Inside each fork of a pallet truck, a pin joins the push rod to the arm that swings the load wheel down.
- Rod eye: in the middle, with a PTFE-lined bush of 25 mm bore, 60 mm long.
- Arm: two lugs with reamed 25 mm holes, each reaching from 33 to 58 mm either side of the middle.
- Force: up to 62 kN across the pin, while the arm turns about 55° against the rod at every lift.
- As the arm swings, the pin's ends pass fixed bosses whose faces stand 60 mm from the middle.
- Wet dirt from the floor reaches it. It gets no grease.
- The pin must neither turn in the arm nor work its way out, and a fitter must be able to remove it. 80 a year.

Bending governs. Half the force, 31 kN, acts about 30 mm from the lug's middle, which gives 0.95 kNm and up to 616 MPa in a 25 mm pin. Mild or plain structural steel would bend, so the pin is 42CrMo4, hardened and tempered for toughness.

The lined bush runs dry at 62,000/(25 × 60) = 41 MPa and needs a smooth, hard partner that doesn't rust. I grind the pin and hard-chrome it, to 24.97 mm.

A head or clip would strike the bosses. The pin is therefore plain and 116 mm long, flush with the lugs and 2 mm clear of each boss. One 5 mm cross hole, 45.5 mm from the middle, sits at half a lug's thickness. A spring pin there stops turning and wandering, can be punched out, and lies away from the highest bending.

The part in build123d (millimetres):

```python
"""Rod pin."""

from functools import cache
from build123d import *

LOAD_WHEEL_WIDTH = 110
LOAD_SHIM_T = 2
LOAD_PLAY = 2
LINK_T = 25
ARM_INSIDE = (LOAD_WHEEL_WIDTH + LOAD_PLAY) / 2 + LOAD_SHIM_T
ARM_PIN_D = 25
UP = (0, 0, 1)
FORE = (1, 0, 0)
UNDER = (Align.CENTER, Align.CENTER, Align.MAX)


def at(point, way=UP, x=None):
    """A place at a point, with its z along way."""
    return Location(Plane(point, x_dir=x, z_dir=way))


def turned(start, outside, inside=(), edge=0.5):
    """The half section of a turned piece: steps (diameter, to z) from z = start, outside and inside, with its edges chamfered."""
    def stairs(steps):
        return [p for (d, z), z0 in zip(steps, [start, *(s[1] for s in steps)]) for p in (Vector(d / 2, z0), Vector(d / 2, z))]
    ring, corners = stairs(outside) + stairs(inside or [(0, outside[-1][1])])[::-1], []
    for before, here, after in zip(ring[-1:] + ring[:-1], ring, ring[1:] + ring[:1]):
        size = min(edge, (before - here).length / 2.5, (after - here).length / 2.5)
        if here.X > 0 and size > 0.15 and (here - before).cross(after - here).Z > 0:
            corners += [here + (other - here).normalized() * size for other in (before, after)]
        else:
            corners.append(here)
    return Plane.XZ * Face(Wire.make_polygon(corners))


def drill(d, depth, places):
    """Holes in the open part, each from its place down that place's z."""
    with Locations(*places):
        Cylinder(d / 2, depth, align=UNDER, mode=Mode.SUBTRACT)


PIN_PLAY = 0.03
ARM_LUG_Y = ARM_INSIDE - LINK_T / 2


@cache
def make_plain_axle(d, half, pin):
    """An axle along z, with a cross hole for its spring pin."""
    with BuildPart() as part:
        revolve(turned(-half, [(d - PIN_PLAY, half)], edge=1), Axis.Z)
        drill(5, d + 2, [at((d / 2 + 1, 0, pin), FORE)])
    return part.part


result = make_plain_axle(ARM_PIN_D, ARM_INSIDE, ARM_LUG_Y)
```
